- Rear shell of a drone's camera head; it covers the image board and sheds part of 10 W.
- Datum: crossing of tilt axis (x) and roll axis; y aft, z up.
- Front shell: meets it at y 0, with an outline from x -44 to 56 and z -31 to 44, corners cut.
- Image board: rear face at y 48.6. Three M2.5 screws at (x, z) = (-31, 17), (13, -22) and (46, 6) hold shell and board.
- On the tilt axis, half of each seat: motor hub, a hexagon of 16 over corners, at x -44; a grooved pin, 6 across in the groove, at x 56.
- The head turns in roll and tilt. Fixed parts come within 82 of the datum. The yoke that carries the head rolls with it but doesn't tilt; it comes within 78 of the tilt axis, behind the head.
- An end stop meets this shell 22 from the tilt axis at x 56 to 62, 81.5° up from aft, with 9 N.
- Rain; 3,000 a year.

The shell has to lead heat out, hold an axle and stay light, so it is die-cast in A380 with 1.5 mm walls.

It reaches behind the board, to y 63. With a full-size tail the corners would be 88 mm from the datum and strike what lies at 82. So from y 50 the outline draws in steeply, to 13 mm inside the joint's outline at the tail, and the farthest corner stays near 80. About the tilt axis the tail sweeps only 70, clear of the yoke at 78.

The three screws sit in wells whose 2 mm floors press on the board, so one set of screws closes the head and clamps the board. The hub's hexagon and the pin's groove are halved at the joint; closing the shells traps both without more fasteners. Each seat is 0.1 mm oversize all round, so both are glued in as well; dry, the head could rock 1.5° either way on the hub.

A cast peg, 4 across and 6 long, is the end stop. With 9 N at its tip the root sees 54 / 6.3 = 9 MPa. It points sideways, so the die needs a slide there. Six slim ribs on the upper shoulders add a little cooling surface.

The shell meets the front shell in a plain butt joint 1.5 mm wide, and the screw holes lead from the open wells to the board; closed dry, both would let rain in. So a 1 mm bead of neutral-cure silicone goes round the joint, running into the glue of both seats, and a ring of it under each of the three screw heads. The bead's section of 0.79 mm² fills the joint's width up to a gap of 0.79 / 1.5 = 0.5 mm, so it bridges the few tenths that the castings may leave open. It cures for a day before the head goes out in rain, and whoever opens the head cuts the bead and lays a new one.

The model, in build123d:

```python
"""Camera back."""

from collections import namedtuple
from math import asin, atan2, cos, degrees, radians, sin, tan
from build123d import *

CUT = Mode.SUBTRACT
UP = (0, 0, 1)
AFT = (0, 1, 0)
PORT_SIDE = (1, 0, 0)
SIDES = (-1, 1)
Bore = namedtuple("Bore", "places d start depth kind", defaults=["clear"])  # start: below the screw's head


def spot(point, way=UP):
    """A place whose z points along way."""
    return Plane(point, z_dir=way).location


def polar(r, angle, about=(0, 0)):
    return about[0] + r * cos(radians(angle)), about[1] + r * sin(radians(angle))


def oblong(x0, x1, y0, y1):
    return [(x0, y0), (x1, y0), (x1, y1), (x0, y1)]


def centred(w, h, x=0, y=0):
    return oblong(x - w / 2, x + w / 2, y - h / 2, y + h / 2)


def hexagon(corners):
    return [polar(corners / 2, 60 * k) for k in range(6)]


def outline(points, r=0, z=0, at=Plane.XY, inset=0):
    """A polygon with corners of radius r, drawn in by inset, at height z over a plane."""
    at = Plane(at) if isinstance(at, Location) else at
    p = [Vector(*q) for q in points]
    if sum(a.cross(b).Z for a, b in zip(p, p[1:] + p[:1])) < 0:
        p.reverse()
    corners = []
    for a, b, c in zip(p[-1:] + p[:-1], p, p[1:] + p[:1]):
        u, v = (b - a).normalized(), (c - b).normalized()
        half = atan2(u.cross(v).Z, u.dot(v)) / 2
        inward = Vector(-(u + v).Y, (u + v).X).normalized()
        b = b + inward * (inset / cos(half)) + Vector(0, 0, z)
        radius = r and (max(r - inset, 0.5) if half > 0 else -max(r + inset, 0.5))
        run, bulge = radius * tan(half), radius * (1 / cos(half) - 1)
        corners.append([at.from_local_coords(q) for q in (b - u * run, b + inward * bulge, b + v * run)])
    edges = []
    for this, following in zip(corners, corners[1:] + corners[:1]):
        if r:
            edges.append(Edge.make_three_point_arc(*this))
        edges.append(Edge.make_line(this[2], following[0]))
    return Face(Wire(edges))


def stack(points, r, levels, at=Plane.XY):
    """The sections of a drafted or chamfered body: one outline at each (height, inset)."""
    return [outline(points, r, z, at, inset) for z, inset in levels]


def turned(profile, at=Location()):
    """A profile of (radius, height) and the axis to revolve it about."""
    return at * outline(profile, at=Plane.XZ), Axis.Z.located(at)


def cones(places, d0, z0, d1, z1):
    """Drafted bosses or cored holes, from diameter d0 at height z0 up to d1 at z1."""
    return [place * Solid.make_cone(d0 / 2, d1 / 2, z1 - z0, Plane.XY.offset(z0)) for place in places]


PITCH = {2: 0.4, 2.5: 0.45, 3: 0.5, 4: 0.7, 8: 0.5, 12: 0.75, 34: 1.5}
BOND = 0.1  # glue line in cast and moulded seats


def drillings(bores):
    """What drills and taps take away; a blind thread ends in two pitches of core hole and the drill's point."""
    tools = []
    for b in bores:
        end = b.start + b.depth
        profile = [(0, 1 - b.start), (b.d / 2, 1 - b.start), (b.d / 2, -end), (0, -end)]
        if b.kind == "blind tap":
            core, floor = (b.d - PITCH[b.d]) / 2, end + 2 * PITCH[b.d]
            profile[-1:] = [(core, -end), (core, -floor), (0, -floor - 0.6 * core)]
        tools += [place * Solid.revolve(turned(profile)[0], 360, Axis.Z) for place in b.places]
    return tools


BOARD_T = 1.6
YOKE_RISE = 12
TILT_RANGE = [-120, 30]
GIMBAL_WALL = 1.5
HUB_CORNERS = 16
TILT_MOTOR = Plane((-47, 0, 0), x_dir=AFT, z_dir=PORT_SIDE).location
IDLER = Plane((56, 0, 0), x_dir=AFT, z_dir=PORT_SIDE).location
YOKE_HALF = 12
HEAD_FACE = [(-35, -31), (44, -31), (56, -16), (56, 30), (44, 44), (-32, 44), (-44, 30), (-44, -21)]
HEAD_BACK = 63
POST_Y = -33
IMAGER_Y = 47
BACK_BEVEL = HEAD_BACK - 13
BACK_INSET = 13  # the bevelled tail swings clear of the fixed parts round the head
STOP_D = 4
TILT_STOP_R = 22
STOP_SPREAD = degrees(asin((YOKE_HALF + STOP_D / 2) / TILT_STOP_R))
TILT_STOPS = [spot((56, *polar(TILT_STOP_R, YOKE_RISE + end + s * STOP_SPREAD)), PORT_SIDE) for s, end in zip(SIDES, TILT_RANGE)]
HEAD_POSTS = [spot((x, POST_Y, z), AFT) for x, z in ((-31, 17), (13, -22), (46, 6))]


def half_space(side, at=Plane.XY):
    return outline(centred(500, 500), at=at), side * 200


HEAD_SCREWS = [post * Pos(0, 0, IMAGER_Y - POST_Y + BOARD_T + 2) for post in HEAD_POSTS]
HEAD_BACK_BORES = [Bore(HEAD_SCREWS, 2.7, 0, 2.5)]


def head_axle_seats():
    """The hexagon for the tilt motor's hub and the seat of the trunnion, split between the two shells."""
    return [Solid.extrude(outline(hexagon(HUB_CORNERS), at=TILT_MOTOR, inset=-BOND), (8, 0, 0)), Solid.make_cylinder(3 + BOND, 8, Plane(IDLER).offset(-5))]


drilled = True

with BuildPart() as shell:
    tail = outline(HEAD_FACE, BACK_INSET + 2, -HEAD_BACK, Plane.XZ, BACK_INSET)
    loft([*stack(HEAD_FACE, 8, [(0, 0), (-BACK_BEVEL, 1.2)], Plane.XZ), tail], ruled=True)
    for x, z in [(-40.5 + 2.6 * k, 34 + 3 * k) for k in range(3)] + [(52.5 - 2.6 * k, 34 + 3 * k) for k in range(3)]:  # cooling ribs on the shoulders
        add(cones([spot((x, 0, z), ((6 - x) * 0.0004, 1, -0.016))], 2.6, -0.5, 1.5, BACK_BEVEL - 3))
    add(cones(TILT_STOPS[1:], STOP_D + 0.2, -1, STOP_D, 6))
    extrude(*half_space(1, Plane.XZ), mode=CUT)  # the joint's face: silicone seals it, and the screws' heads
    with BuildPart(mode=CUT):
        floor = outline(HEAD_FACE, BACK_INSET + 2, GIMBAL_WALL - HEAD_BACK, Plane.XZ, BACK_INSET + 0.7)
        loft([*stack(HEAD_FACE, 8, [(0, 1.5), (0.6 - BACK_BEVEL, 2.7)], Plane.XZ), floor], ruled=True)
        add(cones(HEAD_SCREWS, 7.6, -2, 9, 13), mode=CUT)
    add(cones(HEAD_SCREWS, 4.9, 0, 6.1, 13), mode=CUT)
    add(head_axle_seats(), mode=CUT)
    if drilled:
        add(drillings(HEAD_BACK_BORES), mode=CUT)

result = shell.part
```
